Under each lift motor's mounting plate on a survey drone hangs a thin streamlined cover of less than 50 g, and this post takes its inboard screw, 2.9 x 9.5 mm; there are four pods, so 600 posts a year. With the plate's underside as zero and distances from the motor's axis toward the boom, the plate is 4 mm thick with a 5 mm hole at 54 mm, and the motor's leads run along its top there; the cover's outside is 19 mm below at 56 mm, tilted 5°, with a wall of 1.1 mm. M4 screw heads 7 mm across sit 13 mm from the hole, and the post sees rain and vibration at up to 6,400 rpm.

Three small shapes meet at an angle: a pin for the plate, a foot for the glue and a post square to the tilted cover. Sintered PA12 makes them in one piece without a tool, and a tapping screw holds well in it.

The pin is 4.7 mm across for the 5 mm hole, which leaves room for glue. It is 3.5 mm long and so ends 0.5 mm below the plate's top, clear of the motor's leads. The foot is 11 mm across and 1.5 mm thick, for more glue area; it stays about 4 mm clear of the M4 heads.

The post is 8 mm thick and leans 5°, so the screw's head sits flat on the cover. It stops 0.35 mm short of the cover's inner face, so the screw pulls the cover home on its rim before it reaches the post.

The 2.3 mm pilot hole is 9 mm deep. The screw goes about 8 mm into it and doesn't touch the bottom. Its tapered point holds little, so some 6 mm of thread bites, which is twice the screw's diameter.

CAD program (build123d, mm):

```python
"""Inner pod post, drawn upside down: z = 0 is the motor plate's top and z points down, so the plate's underside is z = 4.

y = 0 is the motor's axis, and the boom lies toward -y.
"""

import functools
import math
from build123d import *

SKIN = 1.1  # hatch, tail and pod wall
RUN = 0.15  # a side, for glue round the pin
LEAD_IN = 0.5  # chamfer of bores and spigots
PILOT = 2.3
FUSELAGE = (
    (10, 11, 252, 230, 0), (30, 26, 273, 219, 0.01), (80, 57, 312, 197, 0.03), (160, 89, 350, 173, 0.05),
    (260, 108, 375, 158, 0.07), (380, 117, 390, 152, 0.07), (520, 117, 395, 152, 0.07), (680, 107, 388, 160, 0.07),
    (850, 88, 371, 174, 0.07), (1000, 70, 352, 189, 0.07), (1150, 53, 334, 205, 0.06), (1300, 41, 318, 218, 0.04),
    (1450, 35, 308, 226, 0.02), (1600, 33, 304, 232, 0.01), (1720, 32, 301, 237, 0), (1760, 32, 301, 237, 0),
)
LUG_SUNK = SKIN + 0.35
POD = (  # y from the motor axis (the boom is at -y), half width, top, bottom, fullness of the section (0 is an ellipse)
    (-150, 17.3, 17.3, -17.3, 0), (-135, 17.3, 17.3, -17.3, 0), (-120, 17.8, 17.6, -17.6, 0), (-100, 20.5, 19, -19, 0.01),
    (-70, 29, 22, -22, 0.03), (-35, 39, 25, -25, 0.04), (0, 43, 26, -26, 0.04), (30, 41, 24.5, -24.5, 0.04),
    (55, 34.5, 20.5, -20.5, 0.03), (75, 24.5, 15, -15, 0.02), (88, 13.5, 9, -9, 0), (95, 5, 3.6, -3.6, 0),
)
PLATE_T = 4
POD_SCREW_Y, POST_D, POST_PIN = (-56, 68), 8, 5


@functools.cache
def curvatures(rows):
    """Second derivatives of the natural splines through a table's columns."""
    steps = [b[0] - a[0] for a, b in zip(rows, rows[1:])]
    out = []
    for column in list(zip(*rows))[1:]:
        bend = [0.0] * len(rows)
        for _ in range(60):
            for k in range(1, len(rows) - 1):
                a, b = steps[k - 1], steps[k]
                kink = (column[k + 1] - column[k]) / b - (column[k] - column[k - 1]) / a
                bend[k] = (6 * kink - a * bend[k - 1] - b * bend[k + 1]) / (2 * (a + b))
        out.append(bend)
    return out


def blend(rows, at):
    """A table's row at any station, on fair curves through its rows."""
    k = sum(row[0] < at for row in rows[1:-1])
    step = rows[k + 1][0] - rows[k][0]
    t = (at - rows[k][0]) / step
    return [(1 - t) * a + t * b + step**2 / 6 * (((1 - t) ** 3 - 1 + t) * bend[k] + (t**3 - t) * bend[k + 1])
            for a, b, bend in zip(rows[k][1:], rows[k + 1][1:], curvatures(rows))]


def hull_spot(y, turn, rows=FUSELAGE):
    """Point and outward normal of a streamlined body; turn 0 is its left flank, pi / 2 its spine."""
    def at(y, a):
        half, top, bottom, full = blend(rows, y)
        r = 1 + full * math.sin(2 * a) ** 2
        return Vector(half * r * math.cos(a), y, (top + bottom) / 2 + (top - bottom) / 2 * r * math.sin(a))
    along, around = at(y + 0.1, turn) - at(y - 0.1, turn), at(y, turn + 0.001) - at(y, turn - 0.001)
    return at(y, turn), along.cross(around).normalized()


def peg(plane, d, start, end):
    """A cylinder along a plane's z."""
    return Solid.make_cylinder(d / 2, end - start, plane.offset(start))


def upright(x, y):
    return Plane((x, y, 0))


POD_SEATS = [Plane(point, x_dir=(1, 0, 0), z_dir=n) for point, n in (hull_spot(y, math.pi / 2, POD) for y in POD_SCREW_Y)]  # about a pod's bottom
POST_Y = [seat.origin.Y - seat.z_dir.Y / seat.z_dir.Z * (seat.origin.Z - PLATE_T) for seat in POD_SEATS]
k = 0

seat, foot = POD_SEATS[k], upright(0, POST_Y[k])
with BuildPart() as post:
    add(peg(seat, POST_D, -40, -LUG_SUNK))
    split(bisect_by=Plane.XY.offset(PLATE_T))
    add([peg(foot, POST_D + 3, PLATE_T, PLATE_T + 1.5), peg(foot, POST_PIN - 2 * RUN, 0.5, PLATE_T)])
    chamfer(post.edges().sort_by(Axis.Z)[0], LEAD_IN)
    add(peg(seat, PILOT, -10.5, 0), mode=Mode.SUBTRACT)

result = post.part
```
